Design the load deck of a driverless vehicle, 2700 × 1500 mm over a 10 mm rim that is welded round it, its corners rounded to 125. With x and y from the deck's centre, it rests on beams at y ±325, on rails at y ±614 with M10 threads at x 0, ±560 and ±1040, and on end plates with M10 threads at x ±495 and ±1195, y ±290. Three pads for a robot arm, 62 × 104 mm, must stand through it, centred 253 mm from x −900 at 60, 180 and 300 degrees. A cabinet needs six M10 screws at x 760, 1040 and 1160 and two 10 mm dowels at x 880, all at y ±677.5; cables pass at (−640, 0) and (960, 440), and M16 lamps stand at (−345, ±615), where the rails are notched for their stems and nuts. It carries 3000 kg spread between x −562 and 610; 30 a year.

The widest unsupported strip lies between the two beams, 650 mm. With 29.4 kN over 1172 × 1500 mm, a 12 mm plate sees 37 MPa there and sags 1.3 mm; at 8 mm it would sag 4.3 and goods would rock. So it is 12 mm S355, cut by laser as one plate of 2680 × 1480 that fits inside the rim.

Eighteen countersunk M10 screws hold it to the frame and leave the top flat. The countersinks are made after the rim is welded on, and so are the cabinet's dowel holes, because welding moves the plate.

The arm must not stand on a coated, slightly bent sheet. Its three pads therefore pass through openings with 5 mm of room all round, and the deck carries none of the arm's moment. Two 110 mm holes pass the harness; the lamps get 16.5 mm.

The part in OpenSCAD (millimetres):

```openscad
// Deck. x and y run from its centre, z from the floor: the plate lies between 538 and 550.

$fn = 96;
eps = 0.01;

M = 10; // thread of the deck's screws
CLEAR = 11; // ISO 273, medium
SUNK = 2.24; // ISO 10642: head over thread diameter

DECK_Z = 550;
DECK_T = 12;
RIM_T = 10;
SKIRT_X = 1310;
SKIRT_Y = 710;
SKIRT_R = 85;
OVERHANG = 40; // of deck and bumper
DECK_X = SKIRT_X + OVERHANG;
DECK_Y = SKIRT_Y + OVERHANG;
DECK_R = SKIRT_R + OVERHANG;
WEB_Y = 645;
WEB_T = 6;
LAMP_DECK = [for (y = [-615, 615]) [-345, y]];
LAMP_HOLE = 16.5;
FRAME_TOP = DECK_Z - DECK_T;
INNER_Y = WEB_Y - WEB_T;
RAIL_W = 50;
RAIL_SCREWS = [for (x = [-1040, -560, 0, 560, 1040]) [x, RAIL_W / 2 - INNER_Y]];
PAD_SCREWS = [for (x = [-1195, -495], y = [-290, 290]) [x, y]];
// the vehicle's frame is the same turned end for end
DECK_SCREWS = [for (turn = [1, -1], p = concat(PAD_SCREWS, RAIL_SCREWS)) turn * p];
ARM_WAY = [-640, 0];
CABINET_WAY = [960, 440]; // the cabinet's way lies outside the main beam, away from the rear wheel
WAY_D = 110;

CABINET_Y = (WEB_Y + SKIRT_Y) / 2; // between frame and side skirt, where a driver reaches up from below
CABINET_DOWEL = 10;
CABINET_SCREWS = [for (x = [760, 1040, 1160], side = [-1, 1]) [x, side * CABINET_Y]];
CABINET_DOWELS = [for (side = [-1, 1]) [880, side * CABINET_Y]];
J1_X = -900;
LUG_ANGLES = [-60, 60, 180];
FOOT_BOLT_R = 263;

module oblong(x0, x1, y0, y1, r) {
    offset(r)
        translate([x0 + r, y0 + r])
            square([x1 - x0 - 2 * r, y1 - y0 - 2 * r]);
}

module foot_seat_outline(gap = 0) {
    oblong(FOOT_BOLT_R - 41 - gap, FOOT_BOLT_R + 21 + gap, -52 - gap, 52 + gap, 8 + gap);
}

module drilled(points, diameter) {
    for (p = points)
        translate([p.x, p.y, FRAME_TOP - eps])
            cylinder(d = diameter, h = DECK_T + 2 * eps);
}

module countersunk(points) {
    r = CLEAR / 2;
    wide = SUNK * M / 2;
    for (p = points)
        translate([p.x, p.y, DECK_Z])
            rotate_extrude()
                polygon([
                    [0, eps],
                    [wide + eps, eps],
                    [r, r - wide],
                    [r, -DECK_T - eps],
                    [0, -DECK_T - eps]
                ]);
}

module foot_seats() {
    for (a = LUG_ANGLES)
        translate([J1_X, 0, FRAME_TOP - eps])
            rotate([0, 0, a])
                linear_extrude(DECK_T + 2 * eps)
                    foot_seat_outline(5);
}

module deck() {
    difference() {
        translate([0, 0, FRAME_TOP])
            linear_extrude(DECK_T)
                oblong(RIM_T - DECK_X, DECK_X - RIM_T, RIM_T - DECK_Y, DECK_Y - RIM_T, DECK_R - RIM_T);
        countersunk(DECK_SCREWS);
        foot_seats();
        drilled(CABINET_SCREWS, CLEAR);
        drilled(CABINET_DOWELS, CABINET_DOWEL);
        drilled([ARM_WAY, CABINET_WAY], WAY_D);
        drilled(LAMP_DECK, LAMP_HOLE);
    }
}

deck();
```
